This small spindle carries a glass encoder disc and is driven from the motor shaft through a sliding coupling. We need 20,000 a year.

Stations run rearward from the front face of the front bearing, in mm:
- Two bearings 8 × 16 × 5, at 0 to 5 and 6.5 to 11.5, with a spacer between their inner rings. Inner rings are 10.6 outside.
- The disc's hub begins at 11.5. Its bore is 8.03 as far as 14.8, then a 4.5 hole runs on to 16.5. It must be clamped tight against the rear inner ring.
- The coupling's slot is 3.92 wide and 4 deep, with its mouth at -2.9, and 16 outside. The slider must be able to move 0.8 either way.
- A fixed wall stands at -0.5, outside 16 diameter.

Torque is only seal drag, at up to 3,000 rpm. One count is 0.11 µm at the disc, so there must be no shake. Brake dust is about.

Runout matters here, not strength. The 8 h6 journal, its shoulder and the M4 thread are therefore turned in one chucking, from stainless 303, which cuts cleanly and doesn't rust.

One central M4 screw, in a thread 7 mm deep, pulls hub, both inner rings and spacer against the shoulder. The journal ends at 14.5 mm, 0.3 mm short of the hub's step, so the screw clamps the rings and not the shaft's end. The shoulder is 10 mm across: it bears on the 10.6 mm inner ring and can't rub the seal.

In front, a 15 mm head spreads the drive. It stops 0.8 mm short of the bearing, clear of its seal and outer ring. Its tongue is milled 4 mm wide, so the 3.92 mm slot nips it and there is no backlash. The tongue is 4 mm long and starts at -6.1, which leaves 0.8 mm both at the slot's floor and at its mouth.

The model, in build123d:

```python
"""Encoder shaft. Z runs rearward from the motor's mounting face, so the front face of the front bearing, the brief's zero, stands at z = 145.5."""

from math import radians, tan
from build123d import *

PITCH = {3: 0.5, 4: 0.7, 5: 0.8, 6: 1}
TAIL_D = 15
TAIL_Z = 132
TONGUE_W, TONGUE_L = 4, 4
B688 = (8, 16, 5, 10.6)
ENCODER_BEARING_Z = 145.5
ENCODER_WAVE_GAP = 1.5
SLIDER_WEB = 1.8
SLIDER_FLOAT = 0.8
ENCODER_SPACER_Z = ENCODER_BEARING_Z + B688[2]
ENCODER_BEARING_Z1 = ENCODER_SPACER_Z + ENCODER_WAVE_GAP + B688[2]
SLIDER_Z, SLIDER_L = TAIL_Z + SLIDER_FLOAT, 2 * TONGUE_L + SLIDER_WEB
ENCODER_HEAD_Z = SLIDER_Z + SLIDER_L + SLIDER_FLOAT
ENCODER_SHAFT_Z1 = ENCODER_BEARING_Z1 + 3


def slope(length, angle):
    return length * tan(radians(angle))


def outline(points, plane=Plane.XY):
    """A closed outline through (x, y) or (x, y, corner radius)."""
    clockwise = sum(a[0] * b[1] - b[0] * a[1] for a, b in zip(points, [*points[1:], points[0]])) < 0
    with BuildSketch(plane) as sketch:
        Polygon(*[point[:2] for point in points[::-1 if clockwise else 1]], align=None)
        for x, y, radius in (point for point in points if len(point) > 2):
            fillet(sketch.vertices().sort_by_distance((x, y, 0))[0], radius)
    return sketch.sketch


def half_section(*points):
    """Half a section through the axis, as (radius, z), ready to revolve."""
    return outline(points, Plane.XZ)


def drilled_depth(thread, depth):
    return depth + 3 * PITCH[thread]


def tapped(thread, depth):
    """The room of a blind tapped hole, from z = 0 down."""
    core, floor = (thread - PITCH[thread]) / 2, -drilled_depth(thread, depth)
    with BuildPart() as hole:
        revolve(half_section((0, 0), (thread / 2, 0), (thread / 2, -depth), (core, -depth), (core, floor), (0, floor - slope(core, 31))), Axis.Z)
    return hole.part


ENCODER_SHAFT = [
    (B688[0] / 2 - 0.3, ENCODER_SHAFT_Z1), (B688[0] / 2, ENCODER_SHAFT_Z1 - 0.3), (B688[0] / 2, ENCODER_BEARING_Z), (B688[3] / 2 - 0.3, ENCODER_BEARING_Z),
    (B688[3] / 2 - 0.3, ENCODER_BEARING_Z - 0.8), (TAIL_D / 2, ENCODER_BEARING_Z - 0.8), (TAIL_D / 2, ENCODER_HEAD_Z - TONGUE_L),
]
ENCODER_SHAFT_THREAD = 7

with BuildPart() as shaft:
    revolve(half_section((0, ENCODER_SHAFT_Z1), *ENCODER_SHAFT, (0, ENCODER_HEAD_Z - TONGUE_L)), Axis.Z)
    with Locations([(side * (TONGUE_W + TAIL_D) / 2, 0, ENCODER_HEAD_Z - TONGUE_L) for side in (1, -1)]):
        Box(TAIL_D, 2 * TAIL_D, 2 * TONGUE_L, mode=Mode.SUBTRACT)
    with Locations((0, 0, ENCODER_SHAFT_Z1)):
        add(tapped(4, ENCODER_SHAFT_THREAD), mode=Mode.SUBTRACT)

result = shaft.part
```
